Protection for the top of a lithium pouch battery in a toy-sized aircraft. Datum: the pouch's top face.

- Pouch: 20 by 20 mm, its edges rounded to 1 mm, with a thin foil skin.
- A circuit board hangs 2.3 mm above it, with parts and solder joints pointing down.
- The pouch swells with age and may come up against them. They must neither pierce the foil nor touch it electrically.
- Every tenth of a millimetre here is taken from the room for swelling; 0.5 mm is the most that can be spared.
- It must stay in place through falls.
- 100,000 a year.

Solder joints can meet the pouch anywhere, so the film covers the whole 20 by 20 mm top. A patch under the tallest parts would save almost nothing and could be stuck on in the wrong place.

Polyester is tough against points and insulates well even when thin. I take 0.2 mm, which leaves 2.1 mm up to the board. Foam of the same thickness would be pierced far more easily. The film is self-adhesive and die cut, with corners rounded to 0.8 mm so that they don't lift.

The part in FreeCAD (millimetres):

```python
"""Cell film. Covers the whole top of the pouch, under the flight board's parts."""

import FreeCAD as App
import Part
from FreeCAD import Vector

CELL_W = 20
POUCH_L = 20
PAD_R, FILM_T = 0.8, 0.2
width = CELL_W
length = POUCH_L
thickness = FILM_T

pad = Part.makeBox(width, length, thickness, Vector(-width / 2, -length / 2, 0))
corners = [e for e in pad.Edges if e.BoundBox.ZLength > thickness / 2]
pad = pad.makeFillet(PAD_R, corners)

result = pad
Part.show(result)
```
